This shaft collects the torque of three planet gears in a geared stepper motor and drives the customer's pulley. Distances are from the mounting bracket's face, positive outwards.

- Pulley: 8 mm bore, locking screw. It needs a shaft of 7.96 to 7.99 mm ending at 18 to 20 mm, with a flat 14 to 15.5 mm long, 7 mm across.
- Two bearings 8 × 19 × 6 mm, at −11 to −5 and −4 to 2 mm; inner rings 11 mm outside, a spacer between them.
- In front: a 0.3 mm shim, then a circlip DIN 471 8 × 0.8.
- Planets: 6 mm wide, front faces at −15.5 mm, on three 3 m6 dowels 10 mm long, evenly spaced 6.525 mm from the axis, within a 0.02 mm zone.
- Ring gear: teeth leave a 20.2 mm opening up to −15.2 mm.
- Loads: knocks of 4 N m (204 N a dowel), 100 N sideways at the exposed part's middle, 50 N thrust.
- Dry, dusty, indoors.
- 50,000 a year, at low cost.

Shaft and planet carrier are one piece, so no joint between them has to pass 4 N m. Turning it from 20 mm bar would cut 10.6 cm³ down to 2.6, so the 42CrMo4 blank is cold-headed, then turned and ground. Blackening is enough protection in a dry room.

The head is 19.6 mm across, 0.3 mm clear of the ring's teeth all round, and 4 mm thick. The dowels are pressed into 2.99 mm holes, reamed from the ground seat. In a knock, 204 N acts 5.25 mm from the middle of a 3.5 mm grip; the pressure peaks near 195 MPa, which this steel bears.

A 9.8 mm shoulder touches only the bearing's inner ring. The seat is 8.005 mm, to hold both bearings tight; beyond the circlip groove the shaft is 7.98 mm, so they slide on freely.

The shaft ends at 18.5 mm. Its 14.5 mm flat stops 0.85 mm short of the groove; 15.5 mm would cut into it. Taken as a 7 mm round, the flatted part sees 16 × 4000 / (π × 7³) = 59 MPa.

The model, in build123d:

```python
"""Output shaft. z = 0 is the head's rear face, 15.3 mm behind the bracket's face; z points outwards."""

import math
from build123d import *

OUT_BORE = 8
OUT_W = 6
CLIP_T, GROOVE_D, GROOVE_W = 0.8, 7.6, 0.9  # circlip DIN 471 8 x 0.8
SHIM_T = 0.3
SPACER_T = 1
PIN_D = 3
PRESS = 0.01
JOURNAL = 0.005
LEAD_IN = 0.3  # chamfer at seats and registers
PILOT_H = 2
MODULE = 0.45
PLANET_Z = 17
RING_Z = 46
PLANETS = 3
CARRIER_D, CARRIER_T, SHOULDER_D, SHOULDER_H = 19.6, 4, 9.8, 0.3  # the output shaft's flange
ORBIT = MODULE * (RING_Z - PLANET_Z) / 2
ADAPTER_T = 4.5
RING_L = 15.7
RING_GAP = 0.1
HOUSING_L = 7
SHAFT_D = 7.98
SHAFT_OUT = 18.5
FLAT_L = 14.5
FLAT_ACROSS = 7
RING_AT = ADAPTER_T + RING_GAP
HOUSING_AT = RING_AT + RING_L
FACE_AT = HOUSING_AT + HOUSING_L
NOSE_AT = FACE_AT + PILOT_H
INNER_BEARING_AT = NOSE_AT - 2 * OUT_W - SPACER_T
CARRIER_AT = INNER_BEARING_AT - SHOULDER_H - CARRIER_T
CLIP_AT = NOSE_AT + SHIM_T
OUTPUT_SHAFT_L = FACE_AT + SHAFT_OUT - CARRIER_AT
GROOVE_AT = CLIP_AT - CARRIER_AT - (GROOVE_W - CLIP_T) / 2
UP = (Align.CENTER, Align.CENTER, Align.MIN)


def polar(radius, degrees):
    return radius * math.cos(math.radians(degrees)), radius * math.sin(math.radians(degrees))


PINS = [polar(ORBIT, 360 / PLANETS * i) for i in range(PLANETS)]


def turned(*profile):
    """A solid of revolution about z, from the (diameter, z) corners of its section."""
    with BuildPart() as solid:
        with BuildSketch(Plane.XZ):
            with BuildLine():
                Polyline([(d / 2, z) for d, z in profile], close=True)
            make_face()
        revolve(axis=Axis.Z)
    return solid.part


def socket(d, floor, mouth):
    """The room of a bore from its floor to its chamfered mouth."""
    lead = math.copysign(LEAD_IN, mouth - floor)
    return turned((0, floor), (d, floor), (d, mouth - lead), (d + 2 * LEAD_IN, mouth), (0, mouth))


def spigot(d, root, end):
    """A round step from its root to its chamfered end."""
    lead = math.copysign(LEAD_IN, end - root)
    return turned((0, root), (d, root), (d, end - lead), (d - 2 * LEAD_IN, end), (0, end))


with BuildPart() as shaft:
    add(spigot(CARRIER_D, CARRIER_T, 0))  # the planet carrier is its head
    with Locations(PINS):
        add(socket(PIN_D - PRESS, CARRIER_T, 0), mode=Mode.SUBTRACT)
    Cylinder(SHOULDER_D / 2, CARRIER_T + SHOULDER_H, align=UP)  # meets the inner ring only
    Cylinder((OUT_BORE + JOURNAL) / 2, GROOVE_AT, align=UP)  # seat of both bearings
    add(spigot(GROOVE_D, GROOVE_AT, GROOVE_AT + 2 * GROOVE_W))
    add(spigot(SHAFT_D, GROOVE_AT + GROOVE_W, OUTPUT_SHAFT_L))
    with Locations((FLAT_ACROSS - SHAFT_D / 2, 0, OUTPUT_SHAFT_L)):
        Box(SHAFT_D, SHAFT_D, FLAT_L, align=(Align.MIN, Align.CENTER, Align.MAX), mode=Mode.SUBTRACT)

result = shaft.part
```
